A ball chute in a toy-brick sorting machine has a floor of long flat elements laid end to end. The same element also ties the machine's two rails together.

- Below: takes studs 4.8 mm across and 1.8 mm high, 2 by 16 of them at 8 mm pitch, and holds them by friction.
- Above: offers the same 2 by 16 studs. The next layer sits 3.2 mm above the underside.
- Neighbours on the same grid begin 128 mm further along and 16 mm further across.
- Load: at one place the element carries the chute alone. A fingertip presses 80 mm away from that section: about 0.3 N tips the chute, and up to 5 N comes if its other end is held down. The chute's own weight on the fingertip's side bends the section with about 24 N mm more.
- Pulled apart by hand about 90 times in its life, indoors.
- 40,000 a year.

Grip on the studs decides this element. It is moulded in ABS, which is stiff and still springs enough to hold a stud again and again.

The body is 127.8 x 15.8 mm, 0.2 mm short of the grid each way so that neighbours never jam. Walls of 1.52 mm stand 0.04 mm too close for two studs. Fifteen tubes of 6.55 mm along the middle press on four studs each by the same amount. Both faces are straight for the 2 mm where studs grip.

That leaves a 1.2 mm roof. If the chute is held, the fingertip bends the bare section with 5 x 80 = 400 N mm, and the chute's own weight makes it 424. Roof and side walls together have a section modulus of about 7.3 mm³ at the lower edge, so the walls see 58 MPa in compression, and the roof about 26 MPa in tension. That is about the limit of ABS. In normal use, at 0.3 N, fingertip and weight bend it with 24 + 24 = 48 N mm, and both stay below 7 MPa.

The model, in CadQuery:

```python
"""Plate 2x16."""

import math
import cadquery as cq

PITCH = 8.0
PLAY = 0.2  # an element is this much shorter than its studs
PLATE = 3.2
STUD_D, STUD_H = 4.8, 1.8
CLUTCH = 0.04  # interference of studs, friction pins and cross sockets: 0.8 % of strain, from moulds held to 0.01
WALL = (PITCH - PLAY - STUD_D + CLUTCH) / 2
ROOF = 1.2
RUNNING = 0.2
LEAD_IN = 0.3
DRAFT = 0.7


def span(studs):
    return studs * PITCH - PLAY


def studded(long, wide, height):
    depth = height - ROOF
    tube = PITCH * math.sqrt(2) - STUD_D + CLUTCH
    body = cq.Workplane("XY").rect(span(long), span(wide)).extrude(height, taper=DRAFT)
    mouth = cq.Workplane("XY").rect(span(long) - 2 * WALL, span(wide) - 2 * WALL).extrude(depth)
    tubes = (
        cq.Workplane("XY")
        .rarray(PITCH, PITCH, long - 1, wide - 1)
        .circle(tube / 2)
        .circle((STUD_D - RUNNING) / 2)
        .extrude(depth + 0.5)
    )
    studs = (
        cq.Workplane("XY", origin=(0, 0, height))
        .rarray(PITCH, PITCH, long, wide)
        .circle(STUD_D / 2)
        .extrude(STUD_H)
        .faces(">Z")
        .edges()
        .chamfer(LEAD_IN)
    )
    return body.cut(mouth).union(tubes).union(studs)


result = studded(16, 2, PLATE)
```
